Sixty of these a year hold the rear castors of an indoor robot. Each arm joins the top of a 40 mm square aluminium tube, with 3 mm walls and 4 mm corner rounds, that lies across the robot, and reaches back to a castor whose stem stands 84 mm behind the tube's rear face. The castor's seat is level with the tube's top. Its M10 thread is 15 mm long and takes a 5 mm thin nut, and its wheels trail by 26 mm in any direction. At worst one castor takes the whole rear load and a slap on the robot's stop button, 360 N upward.

The castor's seat and the tube's top are level, so a flat bar laid on the tube does the job without a bend. I cut it by laser from 8 mm 6061, which welds to the tube.

With the wheel trailing outward, the lever to the tube's edge is 84 + 26 = 110 mm, and the moment 360 × 110 = 39,600 N mm. The arm is 46 mm wide there: 39,600 / 491 = 81 MPa. That suits 6061 even where welding has softened it, though with little to spare.

Beyond the tube it tapers to 30 mm, as the moment falls toward the castor. It overlaps the tube by 36 mm, so its front edge stands where the tube's 4 mm corner round begins, and the front weld lies on that round. The castor's upward push presses this edge onto the tube, so the weld there carries little. The hole is 10.5 mm. Plate and nut together take 13 of the stem's 15 mm. The corners have 6 mm rounds.

CAD program (CadQuery, mm):

```python
"""Castor arm. Welded on the sill, the square tube across the robot, it reaches back to a rear castor.

The origin is on the axis of the castor's stem, level with its seat and the tube's top; Y points to the robot's rear.
REAR_CASTOR and MAST_Y are measured from the robot's middle; the tube's front face is at MAST_Y + TUBE / 2.
"""

import cadquery as cq

REAR_CASTOR = (103, 152)
CASTOR_STEM = (10, 15)
TUBE = 40
MAST_Y = 8
CASTOR_ARM = (46, 30, 8)  # width at the sill and at the castor, thickness

root, tip, thickness = CASTOR_ARM
start = MAST_Y + TUBE / 2 + 4 - REAR_CASTOR[1]
half = [(root / 2, start), (root / 2, start + TUBE), (tip / 2, tip / 2)]

arm = (
    cq.Workplane("XY")
    .polyline(half + [(-x, y) for x, y in half[::-1]])
    .close()
    .extrude(thickness)
    .edges("|Z")
    .fillet(6)
    .faces(">Z")
    .workplane(origin=(0, 0, 0))
    .hole(CASTOR_STEM[0] + 0.5)
)

result = arm
```
